The carriage's core joins a gantry's level guide to its upright one and must hold them square. 20 a year.

Datum: centre of the rear blocks' mounting plane, seen from the front.
- Rear blocks: centres 34 mm left and right, 27 high.
- Front blocks: plane 7 mm ahead, centres 28 up and down, 27 wide. All have M3 threads on 20 x 20, 3.5 deep.
- Arm: 30 wide, from 20 mm ahead.
- Four wheel axles at ±34.7, ±34.7: 8 mm spigots 3 long, M5 screws, standing 27 ahead.
- Two covers on that plane: M5 at ±25 and ±48, level.
- From behind, on a plane 7 mm ahead: switch plate, M5 at (−42, −35.7) and (−42, −47.7); lead guide, M4 at (46, −42), with a 3.8 mm peg, 3 long, in the hole behind the axle at (34.7, −34.7).
- Two switch rollers, 23 below centre, are pressed by edges at ±20, 1 mm behind the datum.
- 12 mm bumpers meet the edges 2 to 3.5 ahead.

Room: 125 x 115. Load: 80 N sideways, 288 mm below.

Squareness decides the form. Each pair of blocks gets a seat 27.1 mm wide between ledges 1 mm high, and is pushed against one ledge before its screws are tightened. The side load, 23 N m, puts 340 N on each rear block and up to 450 N on the lower front one.

Between the seats lies a 7 mm web, shaped as a cross because the blocks form one. A pad on each side rises to 27 mm for axles and covers, leaving a 32 mm channel for the arm, 1 mm clear each side.

Every screw must be reachable. The rear blocks' screws go in from the front, down wells through the pads. The front blocks' screws go in from behind, with sunk heads.

The cross's back edges have 3 mm ramps at 45°, so they lift the switch rollers without extra cams. At 116 x 108 mm the outline stays inside the room.

I mill it from 6061 plate: front first, then the cross with the rear seat.

The part in CadQuery (millimetres):

```python
"""Carriage body. A cross that joins the X blocks behind it to the Z blocks before it, with a raised pad each side of the arm; its ramped edges work the X switches"""

import math
import cadquery as cq

CELL = 30
BEAM_L = 810
BEAM_Y = 25
END_PROFILE_L = 110
BEAM_FRONT = BEAM_Y - CELL / 2
GAP_X = BEAM_L / 2 - END_PROFILE_L  # from the gantry's middle to the faces that carry the side bumpers
BLOCK_W = 27
BLOCK_TOP = 13
BLOCK_HOLES = 20
X_BLOCK_AT, Z_BLOCK_AT = 34, 28  # each side of the carriage's middle
PITCH = 5
BELT_BACK = 0.58
PULLEY_TEETH = 24
PITCH_R = PULLEY_TEETH * PITCH / (2 * math.pi)
BACK_R = PITCH_R + BELT_BACK
BEARING_BORE = 8
IDLER_D = 30
IDLER_AT = BACK_R + IDLER_D / 2  # keeps the free runs of the wheels' belt parallel to the guides
LEAD_IN = 0.4
CARRIAGE_W, CARRIAGE_H, CARRIAGE_CORNER = 116, 108, 10
CHANNEL_W = 32  # the arm runs here
BODY_WEB, BODY_T = 7, 27
TONGUE_W, BAR_H, CROSS_R = 40, 40, 5  # the cross that carries the four blocks
BLOCK_SEAT_W, LEDGE = BLOCK_W + 0.1, 1  # each pair of blocks is pushed against one ledge of its seat, which squares Z to X
COVER_SCREW_X = (25, 48)
AXLE_SEAT_DEEP = 3.5
M5_DEEP = 14
M3_SINK_D, Z_SCREW_SINK = 6.2, 4
BODY_Y = BEAM_FRONT - BLOCK_TOP  # the X blocks' seat in the carriage body
BUFFER_H = 6
X_STOP = GAP_X - BUFFER_H - CARRIAGE_W / 2
SWITCH_PRESSED, ROLLER_X = 14.4, 7.2  # its roller on the cam, from its holes: 0.4 past switching and 0.4 short of its stop
RAMP = 3
X_CAM_PAST = 5
Z_CAM_PAST = 4
X_SWITCH = (X_STOP + TONGUE_W / 2 - X_CAM_PAST - ROLLER_X, BODY_Y + LEDGE + SWITCH_PRESSED)  # under the beam
Z_SWITCH = (-CELL / 2 - SWITCH_PRESSED, -CARRIAGE_H / 2 - BUFFER_H - Z_CAM_PAST - ROLLER_X)  # behind the carriage
BRACKET_TAP_DEEP = 9
BRACKET_SLOTS = [(x, X_SWITCH[1] - BEAM_Y) for x in (23.5, 35.5)]
GUIDE_SCREW = (46, -42)
GUIDE_TAP_DEEP = 10
CLEAR = {3: 3.4, 4: 4.5, 5: 5.5, 6: 6.6, 8: 8.5}
ON = (True, True, False)
SIDES = (-1, 1)


def square_of(x, y):
    return [(i * x, j * y) for i in SIDES for j in SIDES]


X_SCREWS = [(s * X_BLOCK_AT + x, y) for s in SIDES for x, y in square_of(BLOCK_HOLES / 2, BLOCK_HOLES / 2)]
Z_SCREWS = [(x, s * Z_BLOCK_AT + y) for s in SIDES for x, y in square_of(BLOCK_HOLES / 2, BLOCK_HOLES / 2)]
IDLERS = square_of(IDLER_AT, IDLER_AT)
COVER_SCREWS = [(s * x, 0) for s in SIDES for x in COVER_SCREW_X]
BODY_BRACKET_SCREWS = [(Z_SWITCH[0] + y, Z_SWITCH[1] + x) for x, y in BRACKET_SLOTS]


def half_outline():
    """The right half of the carriage, seen from the front."""
    inner, w, h, c = CHANNEL_W / 2, CARRIAGE_W / 2, CARRIAGE_H / 2, CARRIAGE_CORNER
    return [(inner, -h), (w - c, -h), (w, c - h), (w, h - c), (w - c, h), (inner, h)]


back = cq.Workplane("XY", origin=(0, 0, -LEDGE))
web = cq.Workplane("XY", origin=(0, 0, BODY_WEB))
front = cq.Workplane("XY", origin=(0, 0, BODY_T))

body = (
    back.box(TONGUE_W, CARRIAGE_H, LEDGE + BODY_WEB, centered=ON)
    .union(back.box(CARRIAGE_W, BAR_H, LEDGE + BODY_WEB, centered=ON, combine=False))
    .edges("|Z")
    .edges(cq.selectors.BoxSelector((-TONGUE_W, -BAR_H, -BODY_T), (TONGUE_W, BAR_H, BODY_T)))
    .fillet(CROSS_R)
    .faces("<Z")
    .edges("not (<X or >X or <Y or >Y)")
    .chamfer(RAMP)
)
pad = web.polyline(half_outline()).close().extrude(BODY_T - BODY_WEB)
body = (
    body.union(pad)
    .union(pad.mirror("YZ"))
    .cut(back.box(CARRIAGE_W, BLOCK_SEAT_W, LEDGE, centered=ON, combine=False))  # the X blocks' seat
    .union(web.box(CHANNEL_W, CARRIAGE_H, LEDGE, centered=ON, combine=False))  # and the Z blocks'
    .cut(web.box(BLOCK_SEAT_W, CARRIAGE_H, LEDGE, centered=ON, combine=False))
)
body = (
    body.copyWorkplane(front)
    .pushPoints(X_SCREWS)
    .cboreHole(CLEAR[3], M3_SINK_D, BODY_T - BODY_WEB)
    .pushPoints(COVER_SCREWS + IDLERS)
    .cboreHole(4.2, 5, M5_DEEP)
    .pushPoints(IDLERS)
    .cskHole(BEARING_BORE, BEARING_BORE + 2 * LEAD_IN, 90, depth=AXLE_SEAT_DEEP)
    .pushPoints([GUIDE_SCREW])
    .hole(3.3)
    .pushPoints(BODY_BRACKET_SCREWS)
    .hole(4.2)
)
body = (
    body.copyWorkplane(cq.Workplane(cq.Plane(origin=(0, 0, -LEDGE), xDir=(1, 0, 0), normal=(0, 0, -1))))
    .pushPoints([(x, -y) for x, y in Z_SCREWS])
    .cboreHole(CLEAR[3], M3_SINK_D, LEDGE + Z_SCREW_SINK)
)
body = body.cut(web.pushPoints(BODY_BRACKET_SCREWS).circle(5 / 2).extrude(BRACKET_TAP_DEEP))
body = body.cut(web.pushPoints([GUIDE_SCREW]).circle(4 / 2).extrude(GUIDE_TAP_DEEP))

result = body
```
